Each end of a toy robot's head carries a round black ear. The head's two halves close round it, front and rear, and should hold it without any other work on the line.
- Datum: the ear's axis, with z outward from the ear's inner face.
- The head has a groove from z = -0.15 to 1.35. It is 35.8 mm across at its outer side, with two flats 34.2 mm apart, at front and rear.
- Outside the groove the opening is 33.4 mm across. The groove's outer wall slopes outward, and meets the opening at z = 1.57. The head's end face is at z = 4.1.
- The ear should stand 5 to 10 mm proud of that face.
- The head's seam runs vertically through the ear's centre, and the ear should carry the line on.
- A child may pull at it; the toy standard tests with 90 N.
- 400,000 are needed a year.

Because the head closes round the ear, a flange is all the fastening it needs. It is 1.2 mm thick and 35.4 mm across, in a groove 1.5 mm wide. A 90 N pull shears it over π × 33.2 × 1.2 = 125 mm², which is only 0.7 MPa.

Two flats, 34 mm apart, fit the groove's flats. Without them the ear could turn, and its seam line would no longer meet the head's. That line is a groove 0.6 mm wide and 0.25 mm deep.

The body is 33.2 mm across in the opening and steps in to a 25.2 mm face, 7.4 mm proud of the head. It is hollow with walls of about 1.5 mm, so that thick plastic doesn't sink on the visible face. A 0.4 mm fillet joins it to the flange. Black ABS is injection moulded in a plain two-part tool, as no feature lies across the axis.

The part in build123d (millimetres):

```python
"""Ear cap."""

import math
from build123d import *

WALL = 1.5
DRAFT = 0.6
CORNER_R, ROOT_R = 0.7, 0.4  # inside corners between walls, and where the body meets the flange
FAR = 45  # beyond the ear's edge


def oblong(x0, x1, y0, y1, r=0):
    return [(x0, y0, r), (x1, y0, r), (x1, y1, r), (x0, y1, r)]


HEAD_HALF = 52
EAR_ROOT, EAR_TIP, EAR_R, EAR_TIP_R, EAR_FLANGE_R, EAR_FLANGE = 47.9, 59.4, 16.6, 12.6, 17.7, 1.2
EAR_SEAM_W, EAR_SEAM_DEPTH = 0.6, 0.25
EAR_FLAT = 17  # flats on the flange keep the ear's seam in line with the head's


def moved_in(points, by):
    """A polygon with each edge moved inward."""
    n, out = len(points), []
    by = by if isinstance(by, list) else [by] * n
    ways = [(Vector(*points[(k + 1) % n][:2]) - Vector(*points[k][:2])).normalized() for k in range(n)]
    for k, p in enumerate(points):
        a, b, turn = ways[k - 1], ways[k], ways[k - 1].cross(ways[k]).Z
        shift = (b * by[k - 1] - a * by[k]) / turn
        out.append((p[0] + shift.X, p[1] + shift.Y, *(r and max(r - math.copysign(1, turn) * (by[k - 1] + by[k]) / 2, 0.3) for r in p[2:])))
    return out


def corners(points):
    """For each rounded corner: the shares of the edges before and after that it takes, and its arc's weight."""
    n, spots = len(points), [Vector(*p[:2]) for p in points]
    edges = [spots[(k + 1) % n] - spots[k] for k in range(n)]
    turns = [math.radians(edges[k - 1].get_angle(edges[k])) for k in range(n)]
    want = [points[k][2] * math.tan(turns[k] / 2) if points[k][2:] else 0 for k in range(n)]
    room = [min(1, 0.94 * edges[k].length / (want[k] + want[(k + 1) % n] or 1e-6)) for k in range(n)]
    take = [want[k] * min(room[k - 1], room[k]) for k in range(n)]
    return [(take[k] / edges[k - 1].length, take[k] / edges[k].length, math.cos(turns[k] / 2)) for k in range(n)]


def outline(points, z=0):
    """A closed wire through (x, y, corner radius)."""
    n, spots, edges = len(points), [Vector(p[0], p[1], z) for p in points], []
    ends = [(v + (spots[k - 1] - v) * a, v + (spots[(k + 1) % n] - v) * b) for k, (v, (a, b, _)) in enumerate(zip(spots, corners(points)))]
    for k, (a, b) in enumerate(ends):
        if (a - b).length > 1e-6:
            edges.append(Edge.make_tangent_arc(a, spots[k] - a, b))
        edges.append(Edge.make_line(b, ends[(k + 1) % n][0]))
    return Wire(edges)


def taper(length, draft=DRAFT):
    return abs(length) * math.tan(math.radians(draft))


def block(points, root, tip, by=None):
    """A rib or a pocket along z: points at its root, and each edge moved in at its tip by the draft, or as given."""
    return Solid.make_loft([outline(points, root), outline(moved_in(points, taper(tip - root) if by is None else by), tip)], ruled=True)


def rib(points, root, tip):
    """As block, with points at its tip."""
    return block(points, tip, root, -taper(tip - root))


def turned(points):
    """A solid of revolution about z, from (radius, z, corner radius)."""
    return Solid.revolve(Plane.XZ * Face(outline(points)), 360, Axis.Z)


def ear_form(inset=0.0):
    top, step = EAR_TIP - EAR_ROOT - inset, HEAD_HALF + 1.2 - EAR_ROOT - inset / 2
    return turned([(0, EAR_FLANGE), (EAR_R - inset, EAR_FLANGE), (EAR_R - 0.1 - inset, step, 0.8 - inset), (EAR_R - 1.7 - inset, step + 1.3, 1 + inset), (EAR_TIP_R - inset, top, 0.8 - inset), (0, top)])


top, step = EAR_TIP - EAR_ROOT, HEAD_HALF + 1.2 - EAR_ROOT
seam = rib(oblong(-EAR_SEAM_W / 2, EAR_SEAM_W / 2, -FAR, FAR), top + 1, HEAD_HALF - EAR_ROOT)
with BuildPart() as part:
    with BuildSketch():
        Circle(EAR_FLANGE_R)
        Rectangle(2 * EAR_FLAT, 2 * FAR, mode=Mode.INTERSECT)
    extrude(amount=EAR_FLANGE)
    add(ear_form())
    fillet(part.edges().filter_by(GeomType.CIRCLE).filter_by(lambda edge: abs(edge.radius - EAR_R) < 0.01 and edge.arc_center.Z < step / 2), ROOT_R)
    add(seam.cut(ear_form(EAR_SEAM_DEPTH)), mode=Mode.SUBTRACT)
    add(turned([(0, 0), (EAR_R - WALL + 0.1, 0), (EAR_R - WALL, step - 0.7, CORNER_R), (EAR_R - 1.7 - WALL, step + 0.8), (EAR_TIP_R - WALL + 0.3, top - WALL, 0.8), (0, top - WALL)]), mode=Mode.SUBTRACT)

result = part.part
```
